- Closes the grease outlet in the middle of a welding robot's shoulder hub, and covers the hub's screws.
- Datum: the hub's outer face, on its axis. A round recess there is 134.4 mm across and 5 mm deep, with a 0.5 mm chamfer at its mouth.
- The outlet is an M12 thread, 15 mm deep, in the centre of the recess floor. Nine screw heads lie 1 mm below that floor.
- It may stand up to 4 mm out of the hub's face.
- It comes off whenever the grease is changed, with an ordinary pin spanner.
- Grease must not leak out. Air behind the cover warms and cools with the robot and must not build up pressure.
- 300 a year.

One turned piece can do both jobs: a disc with an M12 stem that plugs the outlet, with sealant in its thread. A separate plug would leave the disc needing screws of its own.

The cap bears only on a 24 mm land round the stem, 0.5 mm proud, so tightening doesn't depend on the rim. At 10 Nm the stem pulls about 4 kN, or 12 MPa on the land. A relief groove behind the thread lets the land seat fully.

The spigot is 134.0 mm across, and the 0.2 mm gap round it lets the space behind breathe. A thin rim of 136.4 mm overhangs the recess's chamfer, clear of the hub's face, and the top stands out only 2.3 mm. Two milled notches, 5 mm wide and opposite each other, take the spanner. I choose 6061-T6 because it turns cleanly and is strong enough for the stem.

The part in build123d (millimetres):

```python
"""J2 hub cap."""

import math
from collections import namedtuple
from build123d import *

LEAD = 0.5  # lead-in chamfer of seats and spigots


def level(z, x=0, y=0, way=1):
    """A plane square to z that looks up (1) or down (-1)."""
    return Plane((x, y, z), (1, 0, 0), (0, 0, way))


def grid(u, v):
    return [(a * u, b * v) for a, b in ((1, 1), (-1, 1), (-1, -1), (1, -1))]


def hull(circles, inset=0.0):
    """The face inside a band that runs anticlockwise round circles (u, v, radius); a negative radius is a hollow."""
    circles = [(Vector(u, v), r - inset if r else 0) for u, v, r in circles]
    runs = []
    for (a, ra), (b, rb) in zip(circles, circles[1:] + circles[:1]):
        out = (b - a).normalized().rotate(Axis.Z, -math.degrees(math.acos((ra - rb) / (b - a).length)))
        runs.append((a + out * ra, b + out * rb, (b - a + out * (rb - ra)).normalized()))
    edges = []
    for (start, end, way), (following, _, _) in zip(runs, runs[1:] + runs[:1]):
        edges.append(Edge.make_line(start, end))
        if (following - end).length > 1e-6:
            edges.append(Edge.make_tangent_arc(end, way, following))
    return Face(Wire(edges))


def cornered(corners):
    """The circles that round the corners (u, v, radius) of an anticlockwise polygon."""
    points, circles = [Vector(c[0], c[1]) for c in corners], []
    for k, corner in enumerate(corners):
        radius = corner[2] if len(corner) > 2 else 0
        back, on = (points[k - 1] - points[k]).normalized(), (points[(k + 1) % len(points)] - points[k]).normalized()
        centre = points[k] + (back + on).normalized() * (radius / math.sin(math.radians(back.get_angle(on) / 2))) if radius else points[k]
        circles.append((centre.X, centre.Y, math.copysign(radius, on.cross(back).Z)))
    return circles


def outline(corners, inset=0.0):
    return hull(cornered(corners), inset)


def prism(plane, face, height, taper=0, edge=0):
    """A face raised from a plane, with draft and a rounded top edge."""
    with BuildPart(mode=Mode.PRIVATE) as part:
        extrude(plane * face, height, dir=plane.z_dir, taper=taper)
        if edge:
            fillet(part.faces().sort_by(Axis(plane.origin, plane.z_dir))[-1].edges(), edge)
    return part.part.solid()


def spun(profile, plane=Plane.XY):
    """The solid of revolution of a half section (radius, height, corner radius) about a plane's normal."""
    return Solid.revolve(Plane.XZ * outline(profile), 360, Axis.Z).moved(plane.location)


Cut = namedtuple("Cut", "kind plane d depth above lead more", defaults=(0, 0, None))
CUTS = []


def machine(cuts, tools):
    CUTS.extend(cuts)
    add(tools, mode=Mode.SUBTRACT)


def pocket(plane, circles, depth, above=0.01, cutter=6):
    """A pocket whose outline runs round circles."""
    machine([Cut("pocket", plane, cutter, depth, above, 0, circles)], prism(plane.offset(-depth), hull(circles), depth + above))


J2_CAP_D, J2_CAP_H = 134.4, 5
STEM_M, STEM_L, STEM_RELIEF, CAP_LAND, CAP_GAP = 12, 12, (9.4, 3), (24, 0.5), 0.2
CAP_NOTCH, CAP_NOTCH_DEPTH = [(J2_CAP_D / 2 + u, 0, 2.5) for u in (1, 5)], 2  # two in the J2 cap's rim take a pin spanner


def cap_back(d, depth):
    """Stem, land and spigot of a cap, for a seat of that size."""
    r, stem, (land, rise) = d / 2 - CAP_GAP, STEM_M / 2, CAP_LAND
    tip, back = -depth - STEM_L, rise - depth
    return [(0, tip), (stem - 1.3, tip), (stem, tip + 1.3), (stem, -depth), (land / 2, -depth), (land / 2, back), (r - LEAD, back), (r, back + LEAD)]


J2_CAP_TOP = 2.3
J2_CAP_SECTION = [*cap_back(J2_CAP_D, J2_CAP_H), (J2_CAP_D / 2 - CAP_GAP, 0.8), (J2_CAP_D / 2 + 1, 0.8), (J2_CAP_D / 2 + 1, J2_CAP_TOP - LEAD), (J2_CAP_D / 2 + LEAD, J2_CAP_TOP), (0, J2_CAP_TOP)]


def groove(d, width, z):
    """A turned groove, 2 deep at most, by its root and its middle."""
    add(spun([(d / 2 + 1 + u, z + v) for u, v in grid(1, width / 2)]), mode=Mode.SUBTRACT)


with BuildPart() as cap:
    add(spun(J2_CAP_SECTION))
    groove(*STEM_RELIEF, -J2_CAP_H - STEM_RELIEF[1] / 2)
    for angle in (90, 270):
        pocket(level(J2_CAP_TOP).rotated((0, 0, angle)), CAP_NOTCH, CAP_NOTCH_DEPTH, cutter=4)

result = cap.part
```
